This piece closes the lower end of a frameless motor in an exoskeleton's joint drive and holds the shaft's lower bearing. Heights start at the chassis posts it stands on; X points along the belt.

- Chassis: four posts with M4 threads at (±37, ±22). The motor must shift ±1 mm along X to tension its belt.
- Housing: an 88 × 76 mm foot rests on the lid at 5.5, with M3 threads at (±25, ±33). Its 72.92 mm pilot reaches down to 3.2 and must be centred.
- Bearing 10 × 19 × 5, from 1 to 6, which also fixes the shaft lengthways.
- Windings, 66 mm across, end at 3.7; a rotor collar, 33 mm across, at 6.5.
- Leads leave toward +X in a band 7 mm wide, the lowest at 2.
- Some motors carry a brake underneath: 56 mm across, three M3 screws on a 48 mm circle, 0.8 N m.
- The belt's working pull puts 70 N on the bearing.
- 240 a year.

Rotor and stator share an axis only if this lid's bearing seat and its pilot bore do. Both are therefore milled from the same side in one set-up, from 6061 plate, then anodised with the seats masked.

The plate copies the housing's 88 × 76 mm foot and is 5.5 mm thick. A 73 mm bore takes the housing's pilot and leaves a 3 mm floor, 0.7 mm below the windings. The bearing sits in a 19.02 mm seat inside a 25 mm boss that stops 0.5 mm short of the rotor's collar. A lip 1 mm thick supports the outer ring from below, and glue in the seat holds it there, which fixes the shaft lengthways.

The four chassis screws pass through slots 4.5 mm wide with 2 mm of travel, so the whole motor slides for belt tension. A 7 mm channel, cut to 1.5 mm above the underside, lets the leads out. The three brake threads are in every lid, so one part serves motors with and without a brake.

The model, in CadQuery:

```python
"""Motor lid. Its underside, which stands on the chassis posts, is at Z = 27, so heights here are 27 more than in the brief."""

import cadquery as cq

MOTOR_D = 75
STATOR_BORE = 46
LID_LOW = 27
LID_FLOOR = 30
LID_TOP = 32.5
MOTOR_PILOT_D = 73
MOTOR_FOOT = (88, 76, 6)
MOTOR_SLOT = 2
SEAT_PLAY = 0.02
MOTOR_SCREWS = [(a * 37, b * 22) for a in (-1, 1) for b in (-1, 1)]
LID_SCREWS = [(a * 25, b * 33) for a in (-1, 1) for b in (-1, 1)]
MOTOR_BEARING = (10, 19, 5)
MOTOR_BEARING_Z = (28, 44.6)
MOTOR_BOSS_D = 25
BEARING_LIP_D = 16
LEAD_WAY = 7
BRAKE_PCD = 48
CLEARANCE = {2: 2.4, 2.5: 2.9, 3: 3.4, 4: 4.5, 5: 5.5, 6: 6.6, 8: 9}
LEAD_IN = 0.4


def lead_in(d, z):
    """The chamfer at the mouth of a bore that runs down from z."""
    return cq.Workplane(obj=cq.Solid.makeCone(d / 2, d / 2 + LEAD_IN, LEAD_IN, pnt=cq.Vector(0, 0, z - LEAD_IN)))


_, seat, width = MOTOR_BEARING
length, breadth, corner = MOTOR_FOOT
boss_top = MOTOR_BEARING_Z[0] + width

boss = cq.Workplane("XY", origin=(0, 0, LID_FLOOR)).circle(MOTOR_BOSS_D / 2).extrude(boss_top - LID_FLOOR)
lead_way = (
    cq.Workplane("XY", origin=((STATOR_BORE / 2 + MOTOR_D) / 2, 0, LID_FLOOR - 1.5))
    .slot2D(MOTOR_D - STATOR_BORE / 2 + LEAD_WAY, LEAD_WAY)
    .extrude(LID_TOP - LID_FLOOR + 1.5)
)

lid = (
    cq.Workplane("XY", origin=(0, 0, LID_LOW))
    .rect(length, breadth)
    .extrude(LID_TOP - LID_LOW)
    .edges("|Z")
    .fillet(corner)
    .faces(">Z")
    .workplane()
    .hole(MOTOR_PILOT_D, LID_TOP - LID_FLOOR)
    .cut(lead_in(MOTOR_PILOT_D, LID_TOP))
    .union(boss)
    .faces(">Z")
    .workplane(origin=(0, 0, 0))
    .cboreHole(BEARING_LIP_D, seat + SEAT_PLAY, width)
    .cut(lead_in(seat, boss_top))
    .cut(lead_way)
)

# The motor slides in the slots to tension the belt.
lid = (
    lid.faces(">Z")
    .workplane(origin=(0, 0, 0))
    .pushPoints(MOTOR_SCREWS)
    .slot2D(MOTOR_SLOT + CLEARANCE[4], CLEARANCE[4])
    .cutThruAll()
    .faces(">Z")
    .workplane(origin=(0, 0, 0))
    .pushPoints(LID_SCREWS)
    .hole(CLEARANCE[3])
    .faces(">Z")
    .workplane(origin=(0, 0, 0))
    .polarArray(BRAKE_PCD / 2, 60, 360, 3)
    .hole(3)
)

result = lid
```
